A toy robot's ears screw into its head, and this hidden nut takes the thread.
- Ear: 16 mm thread, 4 mm pitch, right hand, 30° flanks, 1.5 mm deep, reaching 15.3 mm past the head's inner wall.
- The nut's seat lies 0.6 mm inside that wall, round a 16.7 mm hole. There is 16 mm of room behind the wall.
- Two ribs in the head, 21.4 mm apart, pass beside the nut. Their notches take a square plate of up to 34.4 mm, 3.2 mm thick, and stop it from turning.
- The head is closed round the nut and never opened again.
- Should the head break, the nut may not fit in a cylinder 31.7 mm across.
- Worst load: a child's 1 N m on the ear, which pulls with 230 N.
- Quantity: 200,000 a year.

Safety sets the flange. It is 34 mm square, so it can't fit in the 31.7 mm cylinder any way round, and it still has 0.2 mm to each side in the notches. At 3 mm thick it also takes the turning load on its edges.

A 21 mm sleeve, 12 mm long in all, passes between the ribs and stays inside the 16 mm of room. Its bore guides the ear's shank, and one turn of thread in the middle holds it. That turn covers 345° and never overlaps itself, so two straight pins form it in a plain two-plate mould. The flank bears about 5 MPa at 230 N, which PP carries without trouble, so more turns would only add an unscrewing core to the mould.

CAD program (FreeCAD, mm):

```python
"""Ear nut. Notched ribs in the head hold its flange against turning.
z = 0 is its seat, 0.6 mm inside the head's inner wall, and +Z points out toward the ear."""

import math

import FreeCAD as App
import Part
from FreeCAD import Vector

DRAFT, BORE_DRAFT = 1, 0.6
LEAD_IN = 0.6
THREAD_D, PITCH, THREAD_DEPTH, FLANK, GROOVE_FLOOR = 16, 4, 1.5, 30, 1.3
THREAD_PLAY, END_PLAY = 0.7, 0.5  # on the diameter and along the axis
HOLE_D = THREAD_D + THREAD_PLAY
TURN_ARC, TURN_H = 345, 6.8  # holes that only hold a screw have one turn, which draws straight out of the mould
NUT_D = 21
NUT_T = 3
NUT_W = 34  # the flange is too large for the 31.7 small-parts cylinder of EN 71-1
EAR_NUT_L = 12

Z_AXIS = Vector(0, 0, 1)


def tan(degrees):
    return math.tan(math.radians(degrees))


def turned(*profile):
    """A solid about Z through points (r, z), closed along the axis."""
    points = [(0, profile[0][1]), *profile, (0, profile[-1][1]), (0, profile[0][1])]
    face = Part.Face(Part.makePolygon([Vector(0, r, z) for r, z in points]))
    return face.revolve(Vector(0, 0, 0), Z_AXIS, 360)


def tapered(d, z0, z1, draft=DRAFT):
    """A round boss or pin, d across at z0, that narrows toward z1."""
    return turned((d / 2, z0), (d / 2 - abs(z1 - z0) * tan(draft), z1))


def groove_width(r):
    return GROOVE_FLOOR + 2 * (r - THREAD_D / 2 + THREAD_DEPTH) * tan(FLANK)


def helix_sweep(profile, radius, degrees):
    """A profile of points (r, z) swept along the thread; its middle passes +X at z = 0."""
    section = Part.makePolygon([Vector(r, 0, z) for r, z in profile + profile[:1]])
    helix = Part.Wire(Part.makeHelix(PITCH, PITCH * degrees / 360, radius))
    turn = helix.makePipeShell([section], True, True)
    turn = turn.rotated(Vector(0, 0, 0), Z_AXIS, -degrees / 2)
    return turn.translated(Vector(0, 0, -PITCH * degrees / 720))


def helix_turn(inner, outer, thinner, degrees):
    """The thread's groove between two radii, made thinner; its middle passes +X at z = 0."""
    a, b = (groove_width(inner) - thinner) / 2, (groove_width(outer) - thinner) / 2
    return helix_sweep([(inner, -a), (outer, -b), (outer, b), (inner, a)], inner, degrees)


def above_turn(length):
    """The part of a one-turn hole that lies above the middle of the turn's crest"""
    inner, outer, arc = HOLE_D / 4, HOLE_D / 2 + 0.9, TURN_ARC + 4
    ramp = helix_sweep([(inner, 0), (outer, 0), (outer, TURN_H), (inner, TURN_H)], inner, arc)
    return ramp.fuse(tapered(2 * outer + 0.4, TURN_H / 2, length, 0))


def one_turn_hole(length):
    """A bore that guides a screw, with one turn of thread in its middle (z = 0), from which it widens both ways. The turn stops short of
    closing, so two straight pins form it. A child's 1 N m pulls with 230 N: 5 MPa on its flank, 2 MPa of shear at its root"""
    r, end, above = HOLE_D / 2, length / 2, above_turn(length)
    wide = r + (end + TURN_H / 2) * tan(BORE_DRAFT)
    upper = turned((wide + LEAD_IN + 0.2, end + 0.5), (wide, end + 0.3 - LEAD_IN), (r, -TURN_H / 2))
    upper = upper.common(above)
    hole = turned((r, TURN_H / 2 + 0.5), (wide, -end - 0.5))
    hole = hole.cut(above).fuse(upper)
    return hole.cut(helix_turn(r - THREAD_DEPTH, r + 0.35, END_PLAY, TURN_ARC))


def flanged_nut(length, plate, hole):
    """A sleeve from z = 0 down, with its flange and its threaded hole."""
    nut = plate.fuse(tapered(NUT_D, -1, -length, BORE_DRAFT))
    nut = nut.cut(hole(length).translated(Vector(0, 0, -length / 2)))
    return nut.removeSplitter()


def rounded_rectangle(width, height, radius, z):
    x, y = width / 2, height / 2
    cx, cy = x - radius, y - radius
    return Part.Wire([
        Part.makeLine(Vector(x, -cy, z), Vector(x, cy, z)),
        Part.makeCircle(radius, Vector(cx, cy, z), Z_AXIS, 0, 90),
        Part.makeLine(Vector(cx, y, z), Vector(-cx, y, z)),
        Part.makeCircle(radius, Vector(-cx, cy, z), Z_AXIS, 90, 180),
        Part.makeLine(Vector(-x, cy, z), Vector(-x, -cy, z)),
        Part.makeCircle(radius, Vector(-cx, -cy, z), Z_AXIS, 180, 270),
        Part.makeLine(Vector(-cx, -y, z), Vector(cx, -y, z)),
        Part.makeCircle(radius, Vector(cx, -cy, z), Z_AXIS, 270, 360),
    ])


def nut_flange(width, height):
    """The flange from z = 0 down; its width and height are those at z = 0.5, where its draft starts."""
    sections = []
    for z in (0, -NUT_T):
        inset = (0.5 - z) * tan(DRAFT)
        sections.append(rounded_rectangle(width - 2 * inset, height - 2 * inset, 1 - inset, z))
    return Part.makeLoft(sections, True, True)


plate = nut_flange(NUT_W, NUT_W)
nut = flanged_nut(EAR_NUT_L, plate, one_turn_hole)

result = nut
Part.show(result)
```
